This part turns a small piston's push into grip at a rubber pad. We need 4,000 a year, for hire robots that get driven into things. Measure from the pivot, a fixed 1.5 mm pin, with the jaw open.

- It swings 12° in a 4 mm slot, pad end inward. The slot's floor is 0.25 mm inboard of the pivot from 11 to 3 mm below it, and 2.25 mm inboard above that. The jaw stops on this floor at both ends of its swing.
- The piston's flat 6.45 mm end is centred 9 mm below and stands 1.2 mm inboard, in a 6.5 mm bore that opens the slot's floor. It moves 2 mm outward with up to 26.5 N.
- A 3.4 mm spring pushes outward with 8 to 11 N, 3.4 mm above. Its end stands 0.45 mm outboard.
- The pad, 14.8 mm high and 11.4 mm wide, sits upright, its back centred 16.4 mm above and 11.15 mm outboard. Four rubber buttons, 8.2 by 6 mm apart, have 2.8 mm stems, 2.6 mm long, and 3.4 mm heads.
- Grip reaches 10 N, 23 mm above.

Working stress is low, so knocks choose the material. Beside the spring's notch 2.5 mm of depth is left: (10 × 22 + 11 × 2.4) / 4.0 = 62 MPa. In 7075-T6 it yields at about 90 N on the pad's top. The jaw is profiled from flat bar, then thinned from both sides to 3.8 mm, which leaves 0.1 mm each side in the slot.

The tail ends in a 0.5 mm radius toe that bears on the piston 9.5 mm below the pivot, so the lever hardly changes. The upright face above it is the open stop. Above the pivot a heel leans back by 12°, so that it lies flat on the slot floor when shut. A 3.6 mm notch holds the spring, and a ramp below lifts the spring in during assembly.

The pad plate is 3.2 mm thick. Each 3 mm hole has a 3.7 mm funnel in front to squeeze the button's head, and a recess 0.6 mm deep behind, where it springs out after 2.6 mm.

CAD program (CadQuery, mm):

```python
"""Jaw. Tail, hub, cranked arm and pad plate in one. Origin: the middle of the pivot.

The X and Z constants count from the gripper's axis and the underside of its body.
"""

from math import cos, radians, sin, tan
import cadquery as cq

LEDGE_X = 5.5  # floor of the slot behind the tail, which is the open stop
WEB_X = 3.5
LEAD_ANGLE = 30
PIVOT_X, PIVOT_Z = 5.75, 17.1
SWING = 12  # degrees, each jaw
PIN_RUN_D = 1.53  # running fit in the jaw
PIN_MOUTH_D = 2.1
JAW_T = 3.8
PLATE_X, PLATE_Z = 16.9, 33.5  # middle of the face that carries the pad
PLATE_T, PLATE_W, PLATE_H, PLATE_CORNER = 3.2, 11.4, 14.8, 0.8
PLATE_BEVEL = 0.4  # lower edge of the plate's back, each side of the arm
PLATE_BACK = PLATE_X + PLATE_T
PLATE_FOOT, PLATE_TOP = PLATE_Z - PLATE_H / 2, PLATE_Z + PLATE_H / 2
ARM_TOP_Z, ARM_TOP_ANGLE = 23.9, 7  # where the upper edge meets the plate's face
ARM_LOW_Z, ARM_LOW_ANGLE = 21.9, 15  # where the lower edge meets the plate's back
BEND_INNER_R, BEND_OUTER_R = 2.5, 5.4
ROOT_X, ROOT_R = 7.9, 4.5
TAIL_X, TAIL_Z, TAIL_R = 7.2, 7.1, 0.3
KNEE_Z, TOE_LEAN = 10.7, 18  # below the open stop the tail leans in to a toe
TOE_X = LEDGE_X - (KNEE_Z - TAIL_Z) * tan(radians(TOE_LEAN))
TOE_R = 0.5  # bears on the piston across the jaw's width, with a lever of 9.5 over the whole swing
HUB_X, HUB_R = 3.75, 2
NECK_Z, NECK_R = 14.5, 2.5  # the tail widens into the hub at 45 degrees
HEEL_LOW, HEEL_HIGH = 4.4, 5.8  # the closed stop, in heights above the pivot
HEEL_X, HEEL_R = 8, 0.2
CREST_X = 6.6  # the heel keeps its height over the spring seat
EYE_PITCH_W, EYE_PITCH_H = 6, 8.2
EYE_D = 3  # holes for the pad's buttons
EYE_MOUTH_D = 3.7  # their funnels are wider than the heads
RECESS_D = 3.8
RECESS_DEPTH = 0.6
SPRING_FITTED = 12.4
SPRING_Z = 20.5
SEAT_H, SEAT_R = 3.6, 0.2  # a notch across each jaw
SEAT_RAMP = 0.9  # lifts the spring's end into the notch as the jaw goes in


def jaw_corners():
    """Corners and corner radii of the right jaw, open, seen along its pin, with the pivot at the origin."""
    lean = radians(SWING)
    top_slope, low_slope = tan(radians(ARM_TOP_ANGLE)), tan(radians(ARM_LOW_ANGLE))
    # Only the heel meets the web; it leans back by the swing, so that it lies flat there when shut.
    heel_low, heel_high = [(PIVOT_X - (PIVOT_X - WEB_X) * cos(lean) + height * sin(lean),
                            PIVOT_Z + (PIVOT_X - WEB_X) * sin(lean) + height * cos(lean)) for height in (HEEL_LOW, HEEL_HIGH)]
    corners = [
        ((LEDGE_X, KNEE_Z), NECK_R),
        ((TOE_X, TAIL_Z), TOE_R),
        ((TAIL_X, TAIL_Z), TAIL_R),
        ((ROOT_X, ARM_LOW_Z - (PLATE_BACK - ROOT_X) * low_slope), ROOT_R),
        ((PLATE_BACK, ARM_LOW_Z), BEND_OUTER_R),
        ((PLATE_BACK, PLATE_TOP), 0),
        ((PLATE_X, PLATE_TOP), 0),
        ((PLATE_X, ARM_TOP_Z), BEND_INNER_R),
        ((HEEL_X, ARM_TOP_Z - (PLATE_X - HEEL_X) * top_slope), NECK_R),
        ((CREST_X, heel_high[1]), NECK_R),
        (heel_high, HEEL_R),
        (heel_low, 0),
        ((HUB_X, PIVOT_Z + HUB_R * tan(lean / 2)), HUB_R),
        ((HUB_X, NECK_Z + LEDGE_X - HUB_X), HUB_R),
        ((LEDGE_X, NECK_Z), NECK_R),
    ]
    return [((x - PIVOT_X, z - PIVOT_Z), radius) for (x, z), radius in corners]


def jaw_outline():
    corners = jaw_corners()
    points = [corner for corner, _ in corners]
    outline = cq.Sketch().polygon(points + points[:1])
    for corner, radius in corners:
        if radius:
            nearest = cq.selectors.NearestToPointSelector((*corner, 0))
            outline = outline.reset().vertices(nearest).fillet(radius)
    return outline.reset()


PAD_SEAT = cq.Plane((PLATE_X - PIVOT_X, 0, PLATE_Z - PIVOT_Z), xDir=(0, -1, 0), normal=(-1, 0, 0))

lever = cq.Workplane("XZ").placeSketch(jaw_outline()).extrude(JAW_T / 2, both=True)
plate_bevel = (
    cq.Workplane("XZ")
    .center(PLATE_BACK - PIVOT_X, PLATE_FOOT - PIVOT_Z)
    .polygon(4, 2 * PLATE_BEVEL)
    .extrude(PLATE_W / 2, both=True)
)
jaw = (
    cq.Workplane(PAD_SEAT)
    .rect(PLATE_W, PLATE_H)
    .extrude(-PLATE_T)
    .edges("|X")
    .chamfer(PLATE_CORNER)
    .cut(plate_bevel)
    .union(lever)
)

# Four eyes for the pad's buttons: a funnel in front, a recess for the head behind
jaw = (
    jaw.copyWorkplane(cq.Workplane(PAD_SEAT))
    .rarray(EYE_PITCH_W, EYE_PITCH_H, 2, 2)
    .cskHole(EYE_D, EYE_MOUTH_D, 2 * LEAD_ANGLE, PLATE_T)
)
recesses = (
    cq.Workplane(PAD_SEAT)
    .workplane(offset=-PLATE_T)
    .rarray(EYE_PITCH_W, EYE_PITCH_H, 2, 2)
    .circle(RECESS_D / 2)
    .extrude(RECESS_DEPTH)
)
jaw = jaw.cut(recesses)

# Pivot bore
for side in ("XZ", "ZX"):
    jaw = (
        jaw.copyWorkplane(cq.Workplane(side).workplane(offset=JAW_T / 2))
        .cskHole(PIN_RUN_D, PIN_MOUTH_D, 90, JAW_T)
    )

# Spring seat, with rounded roots and a ramp on its lower edge
seat = (
    cq.Workplane("XZ")
    .center(SPRING_FITTED / 2 - PIVOT_X - SEAT_H / 2, SPRING_Z - PIVOT_Z)
    .rect(SEAT_H, SEAT_H)
    .extrude(JAW_T / 2, both=True)
    .edges("|Y")
    .fillet(SEAT_R)
)
ramp = (
    cq.Workplane("XZ")
    .center(HUB_X - PIVOT_X, SPRING_Z - SEAT_H / 2 - PIVOT_Z)
    .polygon(4, 2 * SEAT_RAMP)
    .extrude(JAW_T / 2, both=True)
)
jaw = jaw.cut(seat).cut(ramp)

result = jaw
```
